People work beside this robot arm, and a toothed belt runs on the outside of its shoulder. Keep fingers out of it.

Datum: the large pulley's axis, x along the belt toward the motor, z outward from the mounting face.

- Large pulley with belt: radius 20.2 mm. Motor pulley: radius 15.2 mm, at x = 162.4. Running parts end at z = 18.1.
- M3 threads in a fixed plate at (50, -27.5), (11, 27.5) and (90, 27.5).
- M3 threads in the motor's plate at (158, ±27.5). That plate shifts 1.5 mm either way for tensioning, on a line 12° off the belt.
- Screw heads to clear: 8.5 mm in diameter at (19, -29), and a 9 mm washer at (131, 29).
- With the arm facing ahead, its permitted width leaves 51 mm outward.
- Indoors; removed for belt changes. Yearly need: 200.

A shallow cup with two round ends would need welding if made from sheet. Moulded in ABS it is one piece from a small, simple tool that opens straight, with 1° of draft.

The cup is 21 mm high with a 2 mm wall. Inside it is 19 mm deep, so 0.9 mm stays over the pulleys, and about 1 mm stays round the belt at the large pulley. Where wall meets flange, the outer radius is 1 mm and the inner one 3 mm, which keeps the thickness even and avoids a sink mark.

Three round holes fix the guard to the fixed plate. The two at the motor end are slots with 3 mm of travel, so the belt can be tensioned under it. Loosen all five screws for that: at either end of its travel the motor's plate has moved 0.3 mm sideways, and the slots give 0.2 mm of play and the round holes another 0.2 mm. Two cut-outs of 10.4 mm diameter in the flange's edges clear the screw head and the washer. The flange has no further holes: they would take no screw or other part, and each would need its own core pin in the tool.

The part in CadQuery (millimetres):

```python
"""Near belt guard."""

import math
import cadquery as cq

CLEARANCE = {3: 3.4, 4: 4.5, 5: 5.5, 6: 6.6}


def polar(radius, angle, about=(0, 0)):
    return (about[0] + radius * math.cos(math.radians(angle)), about[1] + radius * math.sin(math.radians(angle)))


def swung(point, angle, about=(0, 0)):
    return polar(point[1], angle + 90, polar(point[0], angle, about))


def circle_of(count, diameter, start=0.0, about=(0, 0)):
    return [polar(diameter / 2, start + 360 * k / count, about) for k in range(count)]


GEARBOX_BOLTS = circle_of(4, 70, 45)
BELT_SPAN = 162.4
BELT_ANGLE = 192
PLATE_BOLTS = [(-37, 22), (-37, -22), (37, -22)]
TENSION = 3
GUARD_R, GUARD_H, GUARD_WALL, GUARD_FLANGE, GUARD_NOSE, GUARD_TAIL, GUARD_DRAFT = 23.5, 21, 2, 32, 27, 166, 1
GUARD_BLEND = GUARD_WALL / 2  # at the wall's foot; the mouth behind the flange is rounded one wall more
GUARD_BOLTS = [(50, -27.5), (11, 27.5), (90, 27.5), (158, -27.5), (158, 27.5)]  # along the belt and across it


def round_belt(r):
    return (
        cq.Workplane("XY")
        .moveTo(0, -r)
        .lineTo(BELT_SPAN, -r)
        .threePointArc((BELT_SPAN + r, 0), (BELT_SPAN, r))
        .lineTo(0, r)
        .threePointArc((-r, 0), (0, -r))
        .close()
    )


def wall_foot(r, z):
    """Selects the edges on which a wall round the belt stands."""
    reach = r + 0.2
    return cq.selectors.BoxSelector((-reach, -reach, z - 0.1), (BELT_SPAN + reach, reach, z + 0.1), boundingbox=True)


def guard_room():
    inside = GUARD_R - GUARD_WALL
    before_tail = cq.Workplane("XY").box(
        GUARD_FLANGE + BELT_SPAN, 2 * GUARD_FLANGE, GUARD_H, centered=False
    ).translate((-GUARD_FLANGE, -GUARD_FLANGE, 0))
    return (
        round_belt(inside).extrude(GUARD_H / 2, taper=GUARD_DRAFT)
        .union(round_belt(GUARD_NOSE).extrude(-GUARD_WALL))
        .edges(wall_foot(inside, 0)).fillet(GUARD_BLEND + GUARD_WALL)
        .intersect(before_tail)
        .union(round_belt(inside).extrude(GUARD_H - GUARD_WALL, taper=GUARD_DRAFT))
        .faces(">Z").edges().fillet(0.5)
    )


heads = [swung(p, -BELT_ANGLE) for p in GEARBOX_BOLTS[:2] + GEARBOX_BOLTS[3:]]
slots = [swung(p, -BELT_ANGLE, (BELT_SPAN, 0)) for p in PLATE_BOLTS[2:]]

# the flange's sides lean in, past corners rounded by 20, to meet the round nose as tangents
lean = math.degrees(math.acos(GUARD_NOSE / GUARD_FLANGE))
back = 20 * math.tan(math.radians(lean / 2))
shoulder_x, shoulder_y = polar(back, 180 + lean, (0, GUARD_FLANGE))
nose_x, nose_y = polar(GUARD_NOSE, 90 + lean)
flange = (
    cq.Workplane("XY")
    .moveTo(back, -GUARD_FLANGE)
    .lineTo(GUARD_TAIL - 5, -GUARD_FLANGE)
    .tangentArcPoint((GUARD_TAIL, -GUARD_FLANGE + 5), relative=False)
    .lineTo(GUARD_TAIL, GUARD_FLANGE - 5)
    .tangentArcPoint((GUARD_TAIL - 5, GUARD_FLANGE), relative=False)
    .lineTo(back, GUARD_FLANGE)
    .tangentArcPoint((shoulder_x, shoulder_y), relative=False)
    .lineTo(nose_x, nose_y)
    .threePointArc((-GUARD_NOSE, 0), (nose_x, -nose_y))
    .lineTo(shoulder_x, -shoulder_y)
    .tangentArcPoint((back, -GUARD_FLANGE), relative=False)
    .close()
    .extrude(GUARD_WALL)
)
holes = (
    cq.Workplane("XY").pushPoints(heads + slots).circle(5.2).extrude(GUARD_WALL)
    .union(cq.Workplane("XY").pushPoints(GUARD_BOLTS[:3]).circle(CLEARANCE[3] / 2).extrude(GUARD_WALL))
    .union(cq.Workplane("XY").pushPoints(GUARD_BOLTS[3:]).slot2D(TENSION + CLEARANCE[3], CLEARANCE[3]).extrude(GUARD_WALL))
)

guard = (
    flange.cut(holes)
    .union(round_belt(GUARD_R).extrude(GUARD_H, taper=GUARD_DRAFT))
    .edges(wall_foot(GUARD_R, GUARD_WALL)).fillet(GUARD_BLEND)
    .faces(">Z").edges().fillet(1)
    .cut(guard_room())
)

result = guard
```
